In the turning column of a robot there is a slot, 26 mm wide and 68 mm long with round ends, through which a fitter draws out a bent stop pin after a crash. This part keeps dust and splashed water (IP54) out of that slot the rest of the time. Round the slot lies a milled flat, 34 × 98 mm with round ends, with an M4 thread on the slot's long axis 41 mm to either side of its centre. On its outer side the column's rounded edge trims the flat by up to 0.9 mm, about 36 mm to either side of the centre. Nothing loads the part, it is seldom removed, and 400 are needed each year.

A flat cover with two screws is enough here, since it carries no load and comes off only after a crash. It is laser-cut from 2 mm DC01 sheet and painted. That is stiff enough to press a bead of liquid gasket between the screws, and no separate seal has to be cut.

The outline is 32 × 96 mm with full round ends. It stays 1 mm inside the milled flat, except where the column's edge trims this: there the lid ends less than 0.1 mm from the edge of the flat, but over 8 mm from the slot. It overlaps the slot by 3 mm along each side, which is the land for the gasket.

The two 4.5 mm holes sit 82 mm apart. Each leaves 4.75 mm of sheet to the lid's end and as much to the end of the slot, so the gasket also runs round the screws.

The model, in FreeCAD:

```python
"""Stop lid."""

import FreeCAD as App
import Part
from FreeCAD import Vector

CLEAR = {3: 3.4, 4: 4.5, 5: 5.5, 6: 6.6, 8: 9, 10: 11, 16: 18}


def grid(w, h):
    return [(x, y) for x in sorted({-w / 2, w / 2}) for y in sorted({-h / 2, h / 2})]


LID_SIZE = (32, 96)
LID_T = 2
LID_SCREWS = grid(0, 82)


def card(w, h):
    """An upright slot, w wide and h high overall."""
    r = w / 2
    y = h / 2 - r
    return Part.Face(Part.Wire([
        Part.LineSegment(Vector(r, -y, 0), Vector(r, y, 0)).toShape(),
        Part.Arc(Vector(r, y, 0), Vector(0, y + r, 0), Vector(-r, y, 0)).toShape(),
        Part.LineSegment(Vector(-r, y, 0), Vector(-r, -y, 0)).toShape(),
        Part.Arc(Vector(-r, -y, 0), Vector(0, -y - r, 0), Vector(r, -y, 0)).toShape(),
    ]))


STOP_LID = card(*LID_SIZE).extrude(Vector(0, 0, LID_T))
holes = [Part.makeCylinder(CLEAR[4] / 2, LID_T + 2, Vector(x, y, -1)) for x, y in LID_SCREWS]

result = STOP_LID.cut(holes)
Part.show(result)
```
